A small electrical housing sits beside a robot's tool coupling, and its top is open. We need the lid, which also has to hold the circuit board down.

Heights are from the housing's outside floor, y from its back wall's outer face toward the back. The opening is 35 mm wide from y = -2.8 to -24.5, then 21 mm wide between two shoulders as far as y = -32. Its rim is at 14 mm. The board, 32 mm wide, lies on two posts at x = ±12, y = -18; its back edge is at y = -12 and its top at 7.8 mm. Tapping screws of 2.2 mm rise through posts and board to 12.3 mm.

Behind y = -11 are the two M3 x 8 cap screws that hold the housing. They lie along y at x = ±7, 10 mm up, with their heads toward the lid and reaching y = -5.8. Two ribs of the housing stand there too, at x = ±11.5 and up to 12.9 mm. The floor is 1.6 mm thick. The screws must stay reachable with the lid on, and nothing dropped there should get at the board.

No load but handling. 300 a year.

The lid must clamp the board, take the screws and screen the rear bay. Injection moulding in PA6 makes all of that in one piece, and the tough nylon takes tapping screws without inserts.

The plate is 1.6 mm thick and flush with the rim. It is 34.5 mm wide, narrows to 20.5 mm between the shoulders, and runs back to y = -3.05, so it closes the bay and the two screws have to leave it. A plate that stops at y = -11 would leave the bay open above, but not to a key: its edge would be 5.2 mm from the screw heads, and the short arm of a 2.5 mm key is about 18 mm long.

Two bosses reach down to 7.8 mm and press the board onto the posts, so the same two screws hold board and lid. Each boss has a blind hole 5.1 mm deep. The screw enters it by 4.5 mm and ends 0.6 mm short of the bottom, and no hole shows on top. The screw's point takes 1.8 mm of that, so full thread grips over 2.7 mm.

Plate and bosses are drafted, and all draw along one line.

A rib hung at the board's back edge wouldn't be screen enough for an open bay. Under the board 4.6 mm would stay open, and 1.5 mm at each end of the rib, so a dropped washer or chip could still get at the board. The plate leaves a gap of only 0.25 mm at the bay's walls.

This lid needs changes to two neighbours. The housing's designer is asked for a tab on the back wall, 24 mm wide and up to 25 mm, that carries the two screws at 20 mm, above the lid, where a key reaches them from the front. The housing's two ribs in the bay are to come down to 12 mm, which clears the plate by 0.4 mm; at 12.9 mm they would hold it 0.5 mm too high. The coupling's designer is asked to move the screws' threads up 10 mm.

The screw heads then stand 2.75 mm over the plate's back edge. So the lid goes on before the housing is screwed to the coupling, and the housing is taken off before the lid.

The model, in CadQuery:

```python
"""Module lid."""

import cadquery as cq

WALL = 2
DRAFT = 1
BOARD_T = 1.6
MODULE_W = 39
MODULE_L = 34
MODULE_H = 14
MODULE_FLOOR = 1.6
MODULE_NECK_X, MODULE_NECK_Y = 10.5, -24.5  # the housing's top closes over its two front corners
MODULE_LID_Y = -3.05  # closes the bay, 0.25 from the housing's back wall
DSUB_Z = 7
MODULE_BOSS_X = 12
CONTACT_Y = -18
MODULE_BOSSES = [(x, CONTACT_Y) for x in (-MODULE_BOSS_X, MODULE_BOSS_X)]
MODULE_BOARD_Z = DSUB_Z - BOARD_T / 2


def between_shoulders(width, front, back, gap, corner):
    """A plan from y = front to y = back that passes between the housing's two shoulders."""
    x, neck_x, neck_y = width / 2, MODULE_NECK_X - gap, MODULE_NECK_Y + gap
    points = [
        (-neck_x, front),
        (neck_x, front),
        (neck_x, neck_y),
        (x, neck_y),
        (x, back),
        (-x, back),
        (-x, neck_y),
        (-neck_x, neck_y),
        (-neck_x, front),
    ]
    return cq.Sketch().polygon(points).vertices("not <Y").fillet(corner).reset()


def cones(bottom, top, height):
    """A cone at each boss, standing on the foot plane."""
    cone = cq.Solid.makeCone(bottom, top, height)
    return (
        cq.Workplane("XY", origin=(0, 0, foot))
        .pushPoints(MODULE_BOSSES)
        .eachpoint(lambda loc: cone.moved(loc), useLocalCoordinates=True)
    )


front, foot = WALL + 0.3 - MODULE_L, MODULE_BOARD_Z + BOARD_T
lid = (
    cq.Workplane("XY", origin=(0, 0, MODULE_H - MODULE_FLOOR))
    .placeSketch(between_shoulders(MODULE_W - 2 * WALL - 0.5, front, MODULE_LID_Y, 0.25, 1))
    .extrude(MODULE_FLOOR, taper=DRAFT)
    .union(cones(2.2, 2.3, MODULE_H - MODULE_FLOOR - foot))
    .cut(cones(0.92, 0.86, 5.1))
)

result = lid
```
